The outer arm of a robot turns about an upright elbow axis. This part is the arm's round end; 120 a year.

Datum: elbow axis and the part's top face; the arm runs along +x.

- A round plate, Ø189.4 and 20 thick, which screws to the elbow drive, lies flush in the top and is joined to it.
- The arm is a tube, 120 wide and 100 high, with its middle 57.5 under the top. It ends in a hollow cut for Ø210 and is joined all round, so there must be wall above and below it.
- The plate's six M12 screws on Ø90 are tightened from below; a sheet cover then closes the opening with M5 screws.
- The drive's housing, Ø210, turns 5 above. An 8 mm pin laid across both at +y marks zero.
- Loads: 1.4 kN m of tilt, up to 2.7 in a brake stop; 1 kN m of torque.

Arm and housing both ask for Ø210, and the screws have to be reached from below, so the part is a short open tube. Ø210 with a 12 mm wall is no stock size, so S355 tube of 219.1 x 20 is sawn to length, then faced, turned to Ø210 and bored to Ø186.

At 115 mm high it leaves 6.5 mm of wall above the arm and 7.5 mm below it for the weld. The top is bored to Ø190, 20 mm deep, which leaves a 2 mm shoulder for the plate to drop onto. A half-round notch, 8 mm wide and 14 mm deep with a ball end, takes the zero pin and also clocks the hub in the welding jig.

Below, the side away from the arm is sawn off at 22°. Four M5 threads, 11 mm deep, start in the middle of the wall and keep at least 2 mm of steel on each side. They set the 12 mm, not strength. 2.7 kN m bends the full ring with only 8 MPa, but the arm's lower wall also pushes on the open rim, with 2.7 kN m / 95 mm = 28 kN. Spread over the arm's width, this bends the wall with about 0.12 x 28 kN x 99 mm = 0.33 kN m, or 150 MPa in the 95 x 12 mm under the plate; S355 tube with a 20 mm wall yields at 345 MPa.

The part in CadQuery (millimetres):

```python
"""Elbow hub. Its lower face is z = 0; the brief's datum, the top face, lies at z = 115."""

import cadquery as cq

LEAD_IN = 0.5
ELBOW_D = 210
HUB_H = 115
HUB_BEVEL = (15, 22)
HUB_WALL = 12
HUB_WEB = 20
HUB_SEAT = 190
ZERO_W, ZERO_H = 8, 10  # a pin laid in the half-round notches on both sides of the elbow gives its zero
COVER_TAP = 11
COVER_FLAT, COVER_SLOPE = [(70, -70), (70, 70)], [(-50, -94), (-50, 94)]  # M5; the second pair lies on the sloping cut, measured from its edge at x = 15


def turn(profile):
    """Revolves (diameter, z) points about Z."""
    points = [(d / 2, z) for d, z in profile]
    return cq.Workplane("XZ").polyline(points).close().revolve(360, (0, 0, 0), (0, 1, 0))


HUB_SLOPE = cq.Plane(cq.Location((HUB_BEVEL[0], 0, 0), (0, 1, 0), HUB_BEVEL[1]))

room = ELBOW_D - 2 * HUB_WALL

# The ring, with the seat and its lead-in at the top
piece = turn([
    (room, 0),
    (ELBOW_D, 0),
    (ELBOW_D, HUB_H - 1),
    (ELBOW_D - 2, HUB_H),
    (HUB_SEAT + 2 * LEAD_IN, HUB_H),
    (HUB_SEAT, HUB_H - LEAD_IN),
    (HUB_SEAT, HUB_H - HUB_WEB),
    (room, HUB_H - HUB_WEB),
])

# The sloping cut
piece = piece.cut(cq.Workplane(HUB_SLOPE).rect(2 * ELBOW_D, 2 * ELBOW_D).extrude(-ELBOW_D))

# The zero notch, in the rim on the +y side, with a round end
notch = cq.Workplane("XY", origin=(0, ELBOW_D / 2, HUB_H - ZERO_H))
piece = piece.cut(notch.circle(ZERO_W / 2).extrude(ZERO_H))
piece = piece.cut(notch.sphere(ZERO_W / 2))

# The cover's tapped holes
piece = piece.cut(cq.Workplane("XY").pushPoints(COVER_FLAT).circle(5 / 2).extrude(COVER_TAP))
piece = piece.cut(cq.Workplane(HUB_SLOPE).pushPoints(COVER_SLOPE).circle(5 / 2).extrude(COVER_TAP))

result = piece
```
